- Job: stiffen the rear overhang of a small electric vehicle's frame, where a top rail runs back from an upright post.
- Datum: the corner where the post's rear face meets the rail's underside.
- Rail: 40 mm square steel tube, 2 mm wall, running 705 mm back from the datum, and on ahead of the post.
- Post: 40 mm square tube, 295 mm long below the rail. Both are mild steel and lie in one upright plane.
- Load: the rear damper pushes the rail up with 4 kN over a bump, 528 mm behind the datum. It pushes through a cross beam on the rail, whose end is welded to the body's steel side plate; the damper stands midway between rail and side plate.
- Keep clear of the drive motor's round body: a cylinder of 87 mm radius, its axis 217 mm behind and 246 mm below the datum. It rises 13 mm with the axle. So does its terminal box, which stands beside one of the vehicle's two gussets, 2.5 mm from the plate: 177 to 257 mm behind the datum, its top 138 mm below it.
- Road spray and salt.
- 600 a year.

Alone, the rail would see 4,000 x 528 / 3,470 mm³ = 609 MPa at the post, far over the yield of mild steel. It needs depth there and little at its far end, so the gusset is a long triangle: 170 mm down the post, 470 mm along the rail, and 12 mm high at its tip. At the tip the rail alone carries 4,000 x 58 / 3,470 = 67 MPa.

These sums put the whole 4 kN on the rail. Past the gusset the moment goes on into the bare post and the rail ahead of it: shared evenly, that would be 4,000 x 528 / (2 x 3,470) = 304 MPa in each, over the 235 of S235. They hold only because the side plate takes about half of the push, which leaves about 152 MPa. So the cross beam's welds to the side plates must not be left out.

The sloping edge also passes about 39 mm clear of the motor's round body at its highest. The terminal box is the tight spot: it stands only 2.5 mm to the side, and the axle hangs on rubber bushes that give. With the plate's two lower corners 185 mm down the post, the top of the box would come within 2 mm of the edge's height. At 170 mm they leave about 10 mm over the box.

A flat 5 mm plate of S235 welds to both tubes along their middle lines and takes the coating of the frame. Laser cutting gives outline and hole in one go, without tools. The 70 mm hole saves 0.15 kg. Rail and plate together see about 77 MPa beside it.

CAD program (OpenSCAD, mm):

```openscad
// Rail gusset. The brief's datum is at x = -480, y = 515; x runs forward and y up.

$fn = 96;

TOP_RAIL_Z = 515;
LUG_T = 5;
BAY_X = 480;

eps = 0.01;

// The lower corners lie so high that the sloping edge clears the motor's terminal box at full bump
outline = [
    [-BAY_X, 345],
    [-BAY_X, TOP_RAIL_Z],
    [-950, TOP_RAIL_Z],
    [-950, TOP_RAIL_Z - 12],
    [-BAY_X - 14, 345]
];

// Flat sheet on z = 0, with holes of diameter d at spots
module plate(outline, t, d, spots) {
    difference() {
        linear_extrude(t) polygon(outline);
        for (spot = spots)
            translate([spot[0], spot[1], -eps])
                cylinder(d = d, h = t + 2 * eps);
    }
}

plate(outline, LUG_T, 70, [[-BAY_X - 80, 440]]);
```
